On a vehicle's swing arm, a coil spring stands on a steel shelf. The part between them centres the coil and is struck by a bump stop. Datum: the spring's axis at the shelf's top; x points away from the arm's pivot.

- Coil: 37 mm inside, 50 outside, 6.5 mm wire. Its end must sit 3 mm above the shelf.
- The shelf is 12 thick and has a pocket from x = -10 to 8 and y = -10 to 10, with 1.75 mm corner radii. A slot for the stud, 12 wide, runs on from the pocket to x = 16.
- A fixed 8 mm stud passes down through coil and shelf. It stands on the axis when the arm is level, and at x = -0.4 when the arm hangs at its lowest. As the arm rises it shifts to x = 5 at the bump stop, and to x = 10 at the very worst. It must never touch.
- The bump stop is a soft buffer, 25 across, round the stud. It must land 9 mm above the shelf.
- The coil pushes with 1,130 N when the bump stop is met.
- The part must not turn, or be fitted the wrong way round. 160 a year.

The stud's path decides this part. It needs a slot, 12 mm wide and running from x = -6 to 16. That leaves 2 mm round the stud from the axis to x = 10, and still 1.3 mm when the arm hangs at its lowest and the cup has shifted by its play in the shelf.

A slot only helps if it stays in line with the arm. So a tongue 5 mm deep reaches into the shelf's pocket, with 0.25 mm of play. The pocket is longer on one side of the axis, but that alone doesn't keep the cup from being fitted the wrong way round: if tongue and pocket are plain rectangles, a turned cup still drops in, 2 mm off the axis. Its slot then ends right at the stud, which strikes it as soon as the arm rises. So the tongue's two corners at x = -9.75 are cut off by 4 mm at 45 degrees, and I ask the shelf's designer to leave the pocket's two corners at x = -10 filled by 4 mm at 45 degrees. The cut corners then have 0.35 mm of room, while the whole corners of a turned cup overlap the filled ones by about 1.5 mm, and it can't drop in. A shelf without the filled corners still lets a turned cup in.

The rest is round: a 3 mm flange, 48 mm across, for the coil to stand on, and a 36 mm spigot that centres it with 0.5 mm of play. The spigot rises 6 mm, just under one wire, and its flat top is where the buffer lands, on both sides of the slot.

I turn it from C45 bar, then mill tongue and slot together in one set-up, which keeps them in line. C45 stands the buffer's blows, and blackening is enough indoors.

CAD program (CadQuery, mm):

```python
"""Spring cup. It centres the coil, and its top is the buffer's anvil. A tongue in the shelf's pocket keeps its slot in line with the arm, 1.3 clear of the limit stud at the least, and its two cut corners keep a turned cup out once the pocket's are filled to match."""

import math
import cadquery as cq

LEAD = 0.5  # lead-in chamfers
SPRING_D = 50
SHELF_POCKET = (-10, 8, -10, 10)
CUP_D, CUP_H, CUP_FLANGE, CUP_PILOT, CUP_PLAY, CUP_PILOT_R = 36, 9, 3, 5, 0.25, 2
CUP_CUT = 4  # off the tongue's two corners toward the pivot, at 45 degrees; the shelf's pocket must be filled there to match
STUD_SLOT_W, STUD_TRAVEL = 12, 10  # as the arm rises, the stud wanders outward in cup and shelf: by 5 at the buffer, and by 10 if the wheel reached the frame

CUP_OUTLINE = [(CUP_D / 2 - LEAD, CUP_H), (CUP_D / 2, CUP_H - LEAD), (CUP_D / 2, CUP_FLANGE), (SPRING_D / 2 - 1, CUP_FLANGE), (SPRING_D / 2 - 1, 0)]
CUP_TONGUE = [edge - math.copysign(CUP_PLAY, edge) for edge in SHELF_POCKET]

cup = (
    cq.Workplane("XZ")
    .polyline([(0, CUP_H), *CUP_OUTLINE, (0, 0)])
    .close()
    .revolve(360, (0, 0, 0), (0, 1, 0))
)

x0, x1, y0, y1 = CUP_TONGUE
tongue = (
    cq.Workplane("XY")
    .moveTo((x0 + x1) / 2, (y0 + y1) / 2)
    .rect(x1 - x0, y1 - y0)
    .extrude(-CUP_PILOT)
    .edges("|Z and >X")
    .fillet(CUP_PILOT_R)
    .edges("|Z and <X")
    .chamfer(CUP_CUT)
    .faces("<Z")
    .edges()
    .chamfer(LEAD)
)

# The limit stud's way, along X from the spring's axis.
stud_slot = (
    cq.Workplane("XY")
    .center(STUD_TRAVEL / 2, 0)
    .slot2D(STUD_TRAVEL + STUD_SLOT_W, STUD_SLOT_W)
    .extrude(CUP_H, both=True)
)

result = cup.union(tongue).cut(stud_slot)
```
